A lifting deck rises 60 mm on four posts, and this upright guides one of them and gives the lift its end stops. Heights count from the frame's pad: the upright stands in a foot plate 11 mm thick with a 44.2 mm hole, ends under a fixed hood at 194 mm, and carries at its top a flanged bush (38 mm outside, 17 long, rim 3 thick) for the 29.7 mm post, which may lean 0.8° and whose lower end is at 11 mm with the deck down; a 15.9 mm pin stands out of the post on one side, at 31 mm down and 91 mm up. Braking puts 1.5 kN sideways on the bush, the pin presses on its stops with 3 kN at the bottom and up to 7 kN at the top, and 160 are needed a year.

The post runs inside, so a tube is the natural form: 50 mm outside and 35 mm inside, turned from S355, which welds to its foot. The bore isn't arbitrary. A post leaning 0.8° swings its lower end 2.3 mm, and the gap round it is 2.65 mm.

A 44 mm spigot sits in the foot plate, with the shoulder on top for the weld. That step is the weakest section: 1.5 kN x 164 mm = 0.25 kNm over 5.0 cm³, or 49 MPa.

The pin needs a way out and two stops, and one milled slot gives both. It is 76 mm long: the 60 mm stroke plus 16 for the pin. The pin mustn't guide, and a post leaning 0.8° across the slot swings it 144 mm x tan 0.8° = 2.0 mm with the deck down. A slot 18 mm wide leaves it only 1.05 mm a side, so it rubs; this one is 21 mm wide, which leaves 2.55 mm a side. At the slot's lower end the tube keeps 5.7 cm³, and 1.5 kN x 152 mm = 0.23 kNm makes 40 MPa there, less than at the step. The slot's ends are milled flat, with corners of 6 mm radius. Round ends would leave the pin only 0.5 mm a side with the deck down, and push a leaning post sideways. A flat end meets the pin along a line, which 7 kN widens to 7000 N / (7.5 mm x 3 x 355 MPa) = 0.9 mm: a dent 0.01 mm deep, which the stop can bear.

The top is counterbored to 38 mm for the bush. Its top stands at 183 mm, so with the rim on it the column stays 8 mm under the hood.

The model, in OpenSCAD:

```openscad
// Guide column. The flat ends of its slot are the lift's hard stops. z counts from the floor, and the frame's pad lies at z = 129.

$fn = 96;

BASE_Z = 50;
CROSS_H = 60;
CROSS_Z = BASE_Z + CROSS_H;
PAD_T = 20;
SKIM = 1;
PAD_Z = CROSS_Z + PAD_T - SKIM;
STROKE = 60;
COLUMN_D = 50;
COLUMN_BORE = 35;
COLUMN_TOP = 312;
COLUMN_PILOT = 44;
COLUMN_FOOT = 11;
COLUMN_CHAMFER = 1;
GUIDE_BUSH_D = 38;
GUIDE_BUSH_L = 17;
GUIDE_BUSH_CHAMFER = 0.5;
DOG_Z = 160;
DOG_D = 16;
SLOT_W = 21;  // the pin stays clear of its sides when the post leans
SLOT_CORNER = 6;
SLOT_L = STROKE + DOG_D;

module column_body() {
    bottom = PAD_Z + 2;
    foot = PAD_Z + COLUMN_FOOT;
    seat = COLUMN_TOP - GUIDE_BUSH_L - 1;
    c = COLUMN_CHAMFER;
    b = GUIDE_BUSH_CHAMFER;

    rotate_extrude()
        polygon([
            [COLUMN_BORE / 2, bottom],
            [COLUMN_PILOT / 2 - c, bottom],
            [COLUMN_PILOT / 2, bottom + c],
            [COLUMN_PILOT / 2, foot],
            [COLUMN_D / 2, foot],
            [COLUMN_D / 2, COLUMN_TOP - c],
            [COLUMN_D / 2 - c, COLUMN_TOP],
            [GUIDE_BUSH_D / 2 + b, COLUMN_TOP],
            [GUIDE_BUSH_D / 2, COLUMN_TOP - b],
            [GUIDE_BUSH_D / 2, seat],
            [COLUMN_BORE / 2, seat]
        ]);
}

module slot() {
    translate([0, 0, DOG_Z + STROKE / 2])
        rotate([90, 0, 90])
            linear_extrude(COLUMN_D)
                offset(r = SLOT_CORNER)
                    offset(delta = -SLOT_CORNER)
                        square([SLOT_W, SLOT_L], center = true);
}

difference() {
    column_body();
    slot();
}
```
